Closes a drone's folding propeller from above. Datum: centre of the underside, blades along x.

- Pivot pins of 9.95 mm at x = ±20 stand 2.6 mm above the datum plane, each with an M5 thread for a button-head screw.
- Two cheeks of the hub, 14 mm long, touch the underside between y = 10 and 17 on both sides. M3 screws pass down through them at (±4, ±13).
- Round each pin lie a 0.5 mm shim and a wave spring, both 16 mm across. The spring is 0.8 mm high as fitted and gives 30 N; 0.2 mm of the stack stays below the datum plane.
- Blade roots, 29 mm across, turn below on 24 mm washers. At peak lift each tries to tilt upward with 9 N m.
- 4,050 rpm, outdoors. 200 a year.

A blade that tilts with 9 N m across a 24 mm washer pushes on this plate with at least 9 / 0.024 = 375 N, near its outer end. So the metal belongs round the pivots. The plate is 3 mm thick, and a 29 mm dome over each pivot brings it to 6.5 mm. 7075-T6 takes the repeated bending at low weight, and milling gives the close bores.

Each pin enters a 10 mm bore that ends 2.6 mm up. Above the spring's seat, 1.5 mm of its wall remains and ties the pin's free end to the plate. The M5 head sits in an 11 mm recess, on 2.4 mm of metal.

The spring's seat is 16.4 mm wide and 1.1 mm deep. The stack of 1.3 mm therefore stands out by the 0.2 mm asked for, and keeps pressing on the blade. Six blind 4 mm holes in each dome take out weight, and stop 2 mm above the underside, clear of the seat.

The part in build123d (millimetres):

```python
"""Hub top."""

import math
from build123d import *

CLEAR = {3: 3.4, 4: 4.5, 5: 5.5, 6: 6.6}
PIVOT_X = 20
HUB_W = 34
HUB_SCREW = (4, 13)  # four M3 through top and cheeks, so that the propeller comes off in one
WAVE_D = 16
WAVE_H = 0.8
SHIM_T = 0.5
FORK_PLAY = 0.2
WAVE_SEAT, WAVE_DEPTH = WAVE_D + 0.4, SHIM_T + WAVE_H - FORK_PLAY
PIVOT_BORE = 10
PIVOT_ENTRY = 2.6
PIVOT_SEAT, PIVOT_SEAT_Z = 11, 5
TOP_T, DOME_D, DOME_H, DOME_CHAMFER = 3, 29, 3.5, 1.5
DOME_HOLES, DOME_HOLE_R, DOME_HOLE_D, DOME_HOLE_Z = 6, 9.5, 4, 2
ADD = Mode.ADD
CUT = Mode.SUBTRACT
LOW = (Align.CENTER, Align.CENTER, Align.MIN)
UP = (0, 0, 1)


def sin(angle):
    return math.sin(math.radians(angle))


def cos(angle):
    return math.cos(math.radians(angle))


def both(points):
    """Each point and its twin across x = 0."""
    return [(side * p[0], *p[1:]) for p in points for side in (1, -1)]


def four(x, y):
    return [(x, y), (-x, y), (-x, -y), (x, -y)]


def facing(point, direction):
    """A place whose z axis points along direction."""
    return Location(Plane(point, z_dir=direction))


def rods(d, points, direction, length, mode=ADD):
    with Locations(*[facing(p, direction) for p in points]):
        Cylinder(d / 2, length, align=LOW, mode=mode)


def pins(d, points, z0, z1, mode=ADD):
    rods(d, [(x, y, z0) for x, y in points], UP, z1 - z0, mode)


def circle_of(radius, count, start=0):
    return [(radius * cos(start + 360 * k / count), radius * sin(start + 360 * k / count)) for k in range(count)]


HUB_SCREWS = four(*HUB_SCREW)
PIVOTS = both([(PIVOT_X, 0)])
DOME_HOLE_PLACES = [(x + u, v) for x, _ in PIVOTS for u, v in circle_of(DOME_HOLE_R, DOME_HOLES, 30)]


def hub_outline():
    with BuildSketch() as outline:
        SlotCenterToCenter(2 * PIVOT_X, HUB_W)
    return outline.sketch


high = TOP_T + DOME_H
with BuildPart() as top:
    extrude(hub_outline(), amount=TOP_T)
    pins(DOME_D, PIVOTS, TOP_T, high)
    chamfer(top.edges().group_by(Axis.Z)[-1], DOME_CHAMFER)
    pins(CLEAR[5], PIVOTS, 0, high, CUT)
    pins(PIVOT_SEAT, PIVOTS, PIVOT_SEAT_Z, high, CUT)
    pins(PIVOT_BORE, PIVOTS, 0, PIVOT_ENTRY, CUT)
    pins(WAVE_SEAT, PIVOTS, 0, WAVE_DEPTH, CUT)
    pins(DOME_HOLE_D, DOME_HOLE_PLACES, DOME_HOLE_Z, high, CUT)
    pins(CLEAR[3], HUB_SCREWS, 0, high, CUT)

result = top.part
```
